- Holds the optics of a 4 kW laser hardening head in line, dark and dust-tight.
- Datum: back face, on the centre line, 117 mm above the bottom. The beam runs down, 48 mm ahead of it.
- Bracket behind: four M6 at ±52, heights 108 and 156; two 5 mm pins at ±52, height 132.
- Five lens cells, 68 mm wide, at heights 122, 76, 40, -16 (tilted 45°) and -74. Their feet lie 38 mm behind the beam; each takes two M4 screws 48 mm apart, driven from behind.
- Top, height 170: fibre receiver, 30 mm pilot, four M4 on a 46 mm circle.
- Also in the top: two signal sockets, M16 x 1.5, 24 and 70 mm ahead of the datum and 36 mm to the left; a breather, M10 x 1, 22 mm ahead and 32 mm to the right.
- Bottom, height -117: nozzle, 40 mm bore, four M4 on a 62 mm circle.
- A temperature sensor looks in from the left at height -16.
- Two covers close the front.
- Stray light heats the exit; cooling water is at hand.
- 100 a year.

Everything on the beam refers to one body, so the housing is milled from one block of 6061-T6. All five lens cells then stand on one milled face. At 100 a year a block needs no pattern, and the metal leads heat to the water.

It is 287 mm high, 124 mm wide and 86 mm deep. The room inside is 92 x 251 mm and open at the front, so cells go in with their lenses fitted. The back wall is 10 mm, which puts the cells' feet where the beam needs them. The side walls are 12 to 16 mm, enough for the M6 threads from behind, so the head is mounted with its covers shut.

The floor is 22 mm thick. A water channel of 6.75 mm crosses it beside the 42 mm exit aperture, drilled from both sides, with an M8 port at each end. A 52 x 42 mm window in the left wall admits the sensor. Two M16 x 1.5 threads for sockets and an M10 x 1 thread for a breather are in the top.

The model, in CadQuery:

```python
"""Head housing. X points forward, Y left and Z up; the brief's datum is at X = 64, Y = 0, Z = 0."""

import math
import cadquery as cq

PITCH = {3: 0.5, 4: 0.7, 6: 1, 8: 1.25}  # ISO 261, coarse


def polar(r, degrees):
    return r * math.cos(math.radians(degrees)), r * math.sin(math.radians(degrees))


def blind(d, drill, depth, drilled):
    """A blind hole for cutEach: d wide to its depth, then the drill's full diameter and its point."""
    r, core = d / 2, drill / 2
    tool = (
        cq.Workplane("XZ")
        .polyline([(0, 0), (r, 0), (r, -depth), (core, -depth), (core, -drilled),
                   (0, -drilled - core * math.tan(math.radians(31)))])
        .close()
        .revolve(360, (0, 0, 0), (0, 1, 0))
        .val()
    )
    return lambda loc: tool.moved(loc)


def tapped(size, depth):
    return blind(size, size - PITCH[size], depth, depth + 2 * PITCH[size])


HEAD_BACK, HEAD_FRONT, HEAD_FLOOR, HEAD_TOP, HEAD_STEP, HEAD_BOTTOM, BEAM_X = 64, 150, 74, 170, 56, -117, 112
HEAD_SIDE = [(44, HEAD_BOTTOM), (62, -99), (62, HEAD_STEP - 6), (58, HEAD_STEP + 6), (58, HEAD_TOP)]
MOUNTS = {"Collimator": (122, 0), "Homogeniser 1": (76, 0), "Homogeniser 2": (40, 0), "Dichroic": (-16, 45), "Focus": (-74, 0)}  # height, tilt
MOUNT_SCREWS = 48
MOUNT_HOLES = [(y, z + v) for z, tilt in MOUNTS.values() for y, v in (polar(MOUNT_SCREWS / 2, tilt), polar(MOUNT_SCREWS / 2, tilt + 180))]
HEAD_TAPS = [(y, z) for y in (-52, 52) for z in (108, 156)]
HEAD_DOWELS = [(y, 132) for y in (-52, 52)]
UPPER_TAPS = [(-52, 72), (52, 72), (-52, 118), (52, 118), (-50, 163), (0, 163), (50, 163)]
LOWER_TAPS = [(y, z) for y in (-53, 53) for z in (19, -39, -88)]
HEAD_SOCKETS = [(134, 36), (88, 36)]
WATER_X, WATER_Y, WATER_Z = 76, 48, -105  # the channel that cools the exit aperture
PYRO_Z = MOUNTS["Dichroic"][0]

# Faces that are drilled, each looking out of the metal; the back's own x runs along -Y
back = cq.Workplane(cq.Plane(origin=(HEAD_BACK, 0, 0), xDir=(0, -1, 0), normal=(-1, 0, 0)))
front = cq.Workplane("YZ", origin=(HEAD_FRONT, 0, 0))
top = cq.Workplane("XY", origin=(0, 0, HEAD_TOP))
bottom = cq.Workplane(cq.Plane(origin=(0, 0, HEAD_BOTTOM), xDir=(1, 0, 0), normal=(0, 0, -1)))
left = cq.Workplane("ZX", origin=(BEAM_X, 62, PYRO_Z))

housing = (
    cq.Workplane("YZ", origin=(HEAD_BACK, 0, 0))
    .polyline(HEAD_SIDE + [(-y, z) for y, z in reversed(HEAD_SIDE)])
    .close()
    .extrude(HEAD_FRONT - HEAD_BACK)
)
housing = housing.edges("|X").filter(lambda e: abs(e.Center().z - (HEAD_STEP + 6)) < 0.1).fillet(30)
housing = housing.edges("|X").filter(lambda e: e.Center().z < HEAD_STEP - 5).fillet(4)
housing = housing.edges("|X and >Z").fillet(5)

# Optics room
room = (
    cq.Workplane("YZ", origin=(HEAD_FLOOR, 0, (156 - 95) / 2))
    .rect(2 * 46, 156 + 95)
    .extrude(HEAD_FRONT - HEAD_FLOOR)
    .edges("|X")
    .fillet(11)
)

# Pyrometer window
window = (
    cq.Workplane("ZX", origin=(BEAM_X, 45, PYRO_Z))
    .rect(2 * 21, 2 * 26)
    .extrude(17)
    .edges("|Y")
    .fillet(6)
)

# Water channel, with an M8 port and its face at each end
water = (
    cq.Workplane("XY", origin=(WATER_X, 0, WATER_Z))
    .polyline([(0, 0), (6.75 / 2, 0), (6.75 / 2, WATER_Y - 9), (4, WATER_Y - 9), (4, WATER_Y),
               (9, WATER_Y), (9, WATER_Y + 15), (0, WATER_Y + 15)])
    .close()
    .revolve(360, (0, 0, 0), (0, 1, 0))
    .mirror("XZ", union=True)
)

housing = housing.cut(room).cut(window).cut(water)

# Optic mounts, countersunk for ISO 10642; bracket screws and dowels from behind, so that the optics stay shut
housing = (
    housing.copyWorkplane(back)
    .pushPoints([(-y, z) for y, z in MOUNT_HOLES]).cskHole(4.5, 9, 90, 10)
    .pushPoints([(-y, z) for y, z in HEAD_TAPS]).cutEach(tapped(6, 14), True)
    .pushPoints([(-y, z) for y, z in HEAD_DOWELS]).cutEach(blind(5, 4.8, 8, 9), True)
)

# Upper and lower covers
housing = (
    housing.copyWorkplane(front)
    .pushPoints(UPPER_TAPS).cutEach(tapped(3, 8), True)
    .pushPoints(LOWER_TAPS).cutEach(tapped(4, 8), True)
)

# Signal sockets, breather, socket pilot and fibre socket
housing = (
    housing.copyWorkplane(top)
    .pushPoints(HEAD_SOCKETS).hole(16, 20)  # M16 x 1.5, for M12 panel sockets to IEC 61076-2-101
    .pushPoints([(86, -32)]).hole(10, 15)
    .pushPoints([(BEAM_X, 0)]).hole(30, 15)
    .center(BEAM_X, 0)
    .polarArray(46 / 2, 45, 360, 4).cutEach(tapped(4, 8), True)
)

# Exit aperture and nozzle
housing = (
    housing.copyWorkplane(bottom)
    .pushPoints([(BEAM_X, 0)]).hole(42, 23)
    .center(BEAM_X, 0)
    .polarArray(62 / 2, 45, 360, 4).cutEach(tapped(4, 8), True)
)

# Pyrometer cover
housing = housing.copyWorkplane(left).rarray(2 * 27, 2 * 22, 2, 2).cutEach(tapped(3, 8), True)

result = housing
```
